Falling rock and cuttings must be kept off a bearing housing that stands out from the front plate of a cutting head. Datum: the plate's front face and the cutter's axis.

The housing is 290 mm in diameter and 345 mm long and does not turn. A grease nipple stands 11 mm out of it, 90 mm from the plate, on the left and 45 degrees below the horizontal. It is greased every shift, with a gun whose nozzle is under 25 mm across.

The cutter's barrel turns round the same axis. It has a bore of 450 mm, begins 200 mm from the plate and extends forward from there. The gap between what stands and what turns should not let stones straight in. No cutting load passes through the guard. It will be fixed to the plate for good. Quantity: six yearly.

A round guard between a 290 mm housing and a 450 mm bore is a piece of tube, and a stock size fits: 406.4 × 12.5 mm in S355. It is sawn square, with no rolling and no long seam. Inside it leaves 45 mm round the housing, enough for the nipple. Outside it leaves 22 mm to the turning barrel, room for mud and for a tube that is not quite round.

The length is 215 mm, so the tube's end reaches 15 mm into the barrel. A stone must then turn a corner to get in, and fines can still fall out. Stopping short of 200 mm would leave an open slot over the housing.

The wall is thick for a guard that carries no cutting load, but it takes rock on the outside and a full fillet at the plate.

One 30 mm hole, 90 mm from the plate and in line with the nipple, lets the grease gun in without removing anything.

CAD program (FreeCAD, mm):

```python
"""Head neck."""

import FreeCAD as App
import Part
from FreeCAD import Vector

NECK = (406.4, 12.5, 215)
NECK_HOLE = 30
NECK_HOLE_Z = 90
NECK_HOLE_ANGLE = 135


def on_cutter(d, z):
    """A seat on a diameter about the cutter's axis, in line with the hole in the neck."""
    turn = App.Placement(Vector(0, 0, 0), App.Rotation(Vector(0, 0, 1), NECK_HOLE_ANGLE))
    return turn * App.Placement(Vector(d / 2, 0, z), App.Rotation(Vector(0, 1, 0), 90))


def round_tube(d, wall, length):
    return Part.makeCylinder(d / 2, length).cut(Part.makeCylinder(d / 2 - wall, length))


def make_head_neck():
    """A grease gun reaches the housing's nipple through its hole. z = 0 is the plate's front face; Z points forward, X to the right and Y down."""
    hole = Part.makeCylinder(NECK_HOLE / 2, 4 * NECK[1], Vector(0, 0, -2 * NECK[1]))
    seat = on_cutter(NECK[0], NECK_HOLE_Z)
    return round_tube(*NECK).cut(hole.transformed(seat.toMatrix()))


result = make_head_neck()
Part.show(result)
```
